We need a lid for the underside of a drone's motor housing. It carries the speed controller and gets rid of its heat. The housing is a round pot, 71 mm outside and 66 mm inside, with three M3 threads on a 31 mm radius at 0, 120 and 240 degrees; 0 degrees points away from the frame. Put the origin at the pot's centre.

The controller sits inside on a 1 mm thermal pad, centred 7 mm toward the frame, with two M3 threads 12 mm either side of its centre, on a line square to the arm. It passes 27 to 31 A at full throttle, the most on full packs. A status lamp with a 10 mm body must show below, 20 mm from the pot's centre on the side away from the frame. Propeller wash blows over the outside. Any rain that gets in has to leave again. The lid carries no flight load. 240 a year.

Heat decides this one. The controller is screwed flat against the lid with its pad between, and the whole 71 mm disc then sits in the propeller's wash. Aluminium spreads the heat; with no flight load there is no call for a high-strength grade, so 1.5 mm 5052 is enough.

Everything on it is a hole in a flat disc, which makes it a laser-cut part with no second machining step, tumbled to take off the edges and anodised. Three 3.4 mm holes match the pot and two more the controller. The lamp's hole is 10.2 mm.

Three 3 mm drains lie on a 28 mm radius, midway between the lid screws. That puts them just inside the pot's 33 mm inner radius, where water collects if the craft stands slightly tilted.

CAD program (build123d, mm):

```python
"""Mount lid."""

import math
from build123d import *

SIDES = (1, -1)
M3_HOLE = 3.4
DRAIN_R, DRAIN_D = 28, 3
LID_D = 71
LID_T = 1.5
LID_SCREW_R = 31
LAMP_X, LAMP_D = 20, 10
ESC_X = -7
ESC_SCREW = 12


def polar(r, angle):
    return r * math.cos(math.radians(angle)), r * math.sin(math.radians(angle))


MOUNT_LID_SCREWS = [polar(LID_SCREW_R, a) for a in range(0, 360, 120)]
ESC_SCREWS = [(ESC_X, s * ESC_SCREW) for s in SIDES]

with BuildPart() as lid:
    with BuildSketch():
        Circle(LID_D / 2)
        with Locations(*MOUNT_LID_SCREWS, *ESC_SCREWS):
            Circle(M3_HOLE / 2, mode=Mode.SUBTRACT)
        with PolarLocations(DRAIN_R, 3, 60):
            Circle(DRAIN_D / 2, mode=Mode.SUBTRACT)
        with Locations((LAMP_X, 0)):
            Circle(LAMP_D / 2 + 0.1, mode=Mode.SUBTRACT)
    extrude(amount=LID_T)

result = lid.part
```
